Needed 3,000 times a year, half for the left and half for the right, this wall guides two stacked cassettes of about 0.85 kg each, wet with salt buffer, that slide out forward beneath mains electronics. From the bay's middle plane, mid-length and the base's top face, each cassette has a 4 mm high guide ridge from x 75.5 to 78.6, undersides at z 22.5 and 71.7, and a lid whose rim, 2.5 mm thick, reaches x 75.5 with its top at z 58.5 and 107.7 when locked, over a skirt that reaches x 72; a lid standing clearly higher must stop the cassette half way in. The wall stands on base bosses at x 85.5, y ±65, carries a steel deck at z 112 with screw holes at x 83.5, y ±80, and holds a 2.5 mm rear plate, front face at y 96, by tabs 24 mm high centred at z 47 and 95.

One shape can serve both hands if it is symmetrical about mid-length, so this wall has flared grooves and slots for the rear plate at both ends. Turned half round, it fits the other side, and 3,000 a year come from one injection mould. PC-ABS V0 resists flame below the mains parts.

Pairs of rails 3 mm deep form grooves 4.5 mm high, which gives the ridge 0.5 mm of play. They overlap it by 2.6 mm and carry 0.85 x 9.81 / 2 = 4.2 N a side. Over the last 14 mm the grooves open by 5 mm up and down, so a hand-held cassette finds them.

Above each lid a gauge 11 mm long leaves 1.2 mm and overlaps the lid's edge by 7.5 mm. It stops a lid that stands higher than that; one raised less slips past. The length is for a lid raised more than 1.2 + 2 + 2.5 = 5.7 mm in the lower bay while the upper is empty: its rim clears the gauge, which is 2 mm thick, so the gauge must catch the skirt. One 7 mm long would end at x 72, level with the skirt's face, and let the lid pass; at 11 mm the tip stands at x 68 and overlaps the skirt by 4 mm.

The wall is 2.5 mm thick, and four upright ribs on its outside keep it stiff. Feet and deck bosses are also outside, clear of the cassettes.

The part in CadQuery (millimetres):

```python
"""Bay side.

x runs outward from the wall's inner face, 79 from the bay's middle plane; z = 31 is the base's top face.
"""

from math import radians, tan
import cadquery as cq

DRAFT = 1
LEAST_DRAFT = 0.6
PILOT_3 = 2.4
BASE_Z = 31
BAY_PITCH = 49.2
SETBACK = 3.3
BAYS = [cq.Vector(0, -28 - k * SETBACK, 45.5 + k * BAY_PITCH) for k in (0, 1)]
SKIN = 2.5
SIDE_Y = -21
SIDE_L = 206
DECK_Z = 143
RAIL = 3
FLARE, FLARE_L, GAUGE, GAUGE_GAP = 5, 14, 11, 1.2
SIDE_FOOT, SIDE_BOSS = (6.5, 65), (4.5, 80)
BACK = cq.Plane((0, 75, 0), (-1, 0, 0), (0, 1, 0))
BACK_TABS, BACK_TAB_H = (78, 126), 24
TOP_Z = 44
RIDGE_Z = 8
RIDGE_H = 4


def prism(width, length, x0, x1, draft=DRAFT):
    """A drafted block, width (y) x length (z) at x0, that narrows toward x1."""
    plane = cq.Plane((x0, 0, 0), (0, 1, 0), (x1 - x0, 0, 0))
    return cq.Workplane(plane).rect(width, length).extrude(abs(x1 - x0), taper=draft)


def peg(d, z0, z1, draft=DRAFT):
    """A drafted boss or core pin that stands on z0 and is d across at its tip, z1."""
    h = abs(z1 - z0)
    cone = cq.Solid.makeCone(
        d / 2 + h * tan(radians(draft)), d / 2, h, cq.Vector(0, 0, z0), cq.Vector(0, 0, z1 - z0)
    )
    return cq.Workplane(obj=cone)


def bore(d, mouth, end):
    """A cored hole that narrows from its mouth, d across at half its depth."""
    return peg(d - abs(end - mouth) * tan(radians(LEAST_DRAFT)), mouth, end, LEAST_DRAFT)


end, height, middle = SIDE_L / 2, DECK_Z - BASE_Z, (DECK_Z + BASE_Z) / 2
side = cq.Workplane("XY").box(SKIN, SIDE_L, height).translate((SKIN / 2, 0, middle))

# two rails make each groove, flared at its ends
for bay in BAYS:
    for z, way in ((bay.z + RIDGE_Z - 0.1, -1), (bay.z + RIDGE_Z + RIDGE_H + 0.4, 1)):
        line = [(-end, z + FLARE * way), (FLARE_L - end, z), (end - FLARE_L, z), (end, z + FLARE * way)]
        outline = line + [(y, h + 2 * way) for y, h in line[::-1]]
        side = side.union(cq.Workplane("YZ").polyline(outline).close().extrude(-RAIL))

# their ends run out toward the wall
runout = (
    cq.Workplane("XY")
    .polyline([(-RAIL, end - FLARE_L / 2), (-1, end), (-RAIL, end)])
    .close()
    .extrude(DECK_Z)
)
side = side.cut(runout).cut(runout.mirror("XZ"))

# these stop a cassette whose lid stands too high, by its rim or, if that clears them, by its skirt
for bay in BAYS:
    gauge = prism(20, 2, 0, -GAUGE, draft=LEAST_DRAFT)
    side = side.union(gauge.translate((0, 0, bay.z + TOP_Z + GAUGE_GAP + 1)))

for s in (-1, 1):
    foot_y, boss_y = s * SIDE_FOOT[1], s * SIDE_BOSS[1]
    side = side.union(prism(15, 3, SKIN, 11, draft=LEAST_DRAFT).translate((0, foot_y, BASE_Z + 1.5)))
    for dy in (-6.6, 6.6):
        side = side.union(prism(1.6, height - 2, SKIN, 7.5).translate((0, foot_y + dy, middle)))
    side = side.union(prism(7, 12, SKIN, 8, draft=LEAST_DRAFT).translate((0, boss_y, DECK_Z - 6)))

for s in (-1, 1):
    side = side.cut(bore(3.9, BASE_Z, BASE_Z + 3).translate((SIDE_FOOT[0], s * SIDE_FOOT[1], 0)))
    side = side.cut(bore(PILOT_3, DECK_Z, DECK_Z - 12).translate((SIDE_BOSS[0], s * SIDE_BOSS[1], 0)))
    for z in BACK_TABS:
        slot = cq.Workplane("XY").box(SKIN, SKIN + 0.25, BACK_TAB_H + 0.25)
        side = side.cut(slot.translate((SKIN / 2, s * (BACK.origin.y + SKIN / 2 - SIDE_Y), z)))

result = side
```
